We have a motor rotor ring of 30 bore and 10 length that must sit on a hollow steel shaft of 23.98. Design the hub between them.

Zero is the rear face of the shaft's front bearing, plus is rearward. The rotor ring, of steel and 34.2 across without its magnets, must lie from +6.5 to +16.5, exactly under the stator. From 0 to +1.2 the bearing's snap ring stands in the housing, with an opening of 30. Only the bearing's inner ring, 27.4 across, turns with the shaft. The shaft has a groove at +14.5 for a 26 mm retaining ring, 1.2 thick. A fixed bearing seat begins at +17 and nothing may touch it.

The peak torque is 1 N m, at up to 4,130 rpm. No play is allowed, because the encoder on the same shaft steers the motor. The parts run up to 65 K warm. The arm's mass counts, so keep it light. Quantity: 1,500 a year.

The hub fills a 3 mm gap between shaft and rotor, so it should be light: 6061, turned from bar in simple steps. Both joints are bonded, because a key would have play. At the rotor, 1 N m is 67 N at the surface, less than 0.1 MPa on the adhesive. The hub stays bare, since adhesive holds better on clean metal than on a coating.

Aluminium grows more than the steel ring: 30 × 11 × 10⁻⁶ × 65 = 0.02 mm. Adhesive fills the seat's 0.04 mm of clearance, so the growth presses on the film, which does no harm. At the shaft the hub grows away by 24 × 11 × 10⁻⁶ × 65 = 0.017 mm and pulls on the film: with a 3 mm wall on a radius of 12, up to 70,000 × 11 × 10⁻⁶ × 65 × 3 / 12 = 13 MPa. That joint needs a strong retaining compound, and a bonded sample must hold 1 N m at full heat before the series is made.

A nose of 28 mm passes through the bearing's snap ring and rests on the bearing's inner ring, which fixes the hub's place. Its chamfer leaves a face of 27.4 mm, so it stays off the standing outer ring. A 33 mm flange, 1 mm thick, stops the rotor at +6.5. The hub ends at +14.5, 2 mm inside the rotor, so the retaining ring sits within the rotor's bore and stays clear of the fixed seat.

The part in CadQuery (millimetres):

```python
"""Rotor hub. Carries the motor's rotor ring. It is bonded on the shaft with its nose against the front bearing.

z runs rearward from the actuator's output face; the brief's zero, the bearing's rear face, is at z = 29.
"""

import cadquery as cq

RIM = 0.5  # chamfer of the outer rims
LEAD = 0.3  # lead-in of seats and pilots, and the chamfer at a seam
BREAK = 0.2  # chamfer of small edges
BOND = 0.04  # clearance of the rotor's glued seat, taken off the hub; the bore's 0.02 is taken off the shaft
FRONT_BEARING, FRONT_BEARING_Z = (25, 32, 4), 25  # the shaft's front bearing, a 6705: bore, outside and width, then the z of its front face
FRONT_BEARING_END_Z = FRONT_BEARING_Z + FRONT_BEARING[2]
HUB_BORE, HUB_END_Z = 24, 43.5
HUB_NOSE_D, HUB_FLANGE_D, HUB_FLANGE = 28, 33, 1
STATOR_Z = 35.5
ROTOR_BORE = 30

hub = (
    cq.Workplane("XY", origin=(0, 0, FRONT_BEARING_END_Z))
    .circle(HUB_NOSE_D / 2)
    .extrude(STATOR_Z - HUB_FLANGE - FRONT_BEARING_END_Z)
    .faces(">Z")
    .workplane()
    .circle(HUB_FLANGE_D / 2)
    .extrude(HUB_FLANGE)
    .faces(">Z")
    .workplane()
    .circle((ROTOR_BORE - BOND) / 2)
    .extrude(HUB_END_Z - STATOR_Z)
    .faces(">Z")
    .workplane()
    .hole(HUB_BORE)
)
hub = hub.faces("<Z").edges().chamfer(LEAD)
hub = hub.faces(">Z").edges(cq.selectors.RadiusNthSelector(1)).chamfer(RIM)
hub = hub.faces(">Z").edges(cq.selectors.RadiusNthSelector(0)).chamfer(BREAK)

result = hub
```
